This screw tightens the cable terminal that lies deepest in a switch, and is turned from the front with a size 2 cross driver to 2.9 N m. Heights count from its tip when fully undone; from there it travels 6.6 mm down. It threads M4 through a fixed steel roof 2.4 mm thick, and must lift a 0.5 mm thick fork, slot 3.55 mm wide, whose underside is 9.04 mm up. Above the fork it passes a live terminal of another supply, in a 3.7 mm groove of a thin insulating barrier that ends 23.0 mm up; the head must stay above that. The case's shoulder begins 33.2 mm up and has a 6.5 mm driver hole. Needed: 100,000 a year.

The two ends of the stroke set the length. Fully down, the flange's underside must clear the barrier: 23.0 + 6.6 = 29.6 mm, so it sits 29.8 mm from the tip. Flange and head add 2.5 mm, and the undone screw, 32.3 mm long, stays below the shoulder.

It is cold headed and its thread rolled. The shank stays at 3.55 mm, about the M4 thread's pitch diameter, which suits rolling and fits the groove.

The thread is 8.84 mm long. Then comes a 3.2 mm neck, 0.8 mm long, for the fork; the end of the thread lifts it.

The neck carries the full torque: 2.9 N m gives about 450 MPa of shear, so the steel is hardened, then zinc plated. The flange is 6 mm across, the head 5.2 mm, and the cross recess is 2 mm deep.

CAD program (CadQuery, mm):

```python
"""Lower supply screw."""

import cadquery as cq

PLAY = 0.2
OPENING = 6.9
CLAMP_TRAVEL = 6.6
CAGE_T = 1.2
LAP_GAP = 0.04
TONGUE_T = 1.2
SILL = CAGE_T + TONGUE_T
LINTEL = SILL + OPENING
STIRRUP_T = 0.5
ROOF = LINTEL + STIRRUP_T
CAGE_H = ROOF + 2 * CAGE_T + LAP_GAP
STIRRUP_H = CAGE_H + CLAMP_TRAVEL - ROOF
THREAD = 4
SHANK_D = 3.55
NECK_D = 3.2
NECK_L = 0.8
FLANGE_D, FLANGE_H, HEAD_D, HEAD_H = 6, 0.9, 5.2, 1.6
CROSS_L, CROSS_W, CROSS_DEPTH, CORE_TOP, CORE_FOOT = 4.3, 1, 2, 3, 1.8  # ISO 4757 recess Z2, with upright ends to its wings
THREAD_L = STIRRUP_H - PLAY
HIDDEN_SCREW = 29.8
length = HIDDEN_SCREW

steps = [(THREAD, THREAD_L), (NECK_D, THREAD_L + NECK_L), (SHANK_D, length), (FLANGE_D, length + FLANGE_H), (HEAD_D, length + FLANGE_H + HEAD_H)]
part = cq.Workplane("XY")
for (d, end), start in zip(steps, [0] + [z for _, z in steps]):
    part = part.union(cq.Workplane("XY", origin=(0, 0, start)).circle(d / 2).extrude(end - start))
part = part.edges(cq.selectors.RadiusNthSelector(-1)).add(part.edges(">Z")).fillet(0.3)

foot = cq.Workplane("XY", origin=(0, 0, steps[-1][1] - CROSS_DEPTH))
cross = foot.rect(CROSS_L, CROSS_W).extrude(CROSS_DEPTH).union(foot.rect(CROSS_W, CROSS_L).extrude(CROSS_DEPTH))
core = foot.circle(CORE_FOOT / 2).workplane(offset=CROSS_DEPTH).circle(CORE_TOP / 2).loft(combine=False)

result = part.cut(cross).cut(core)
```
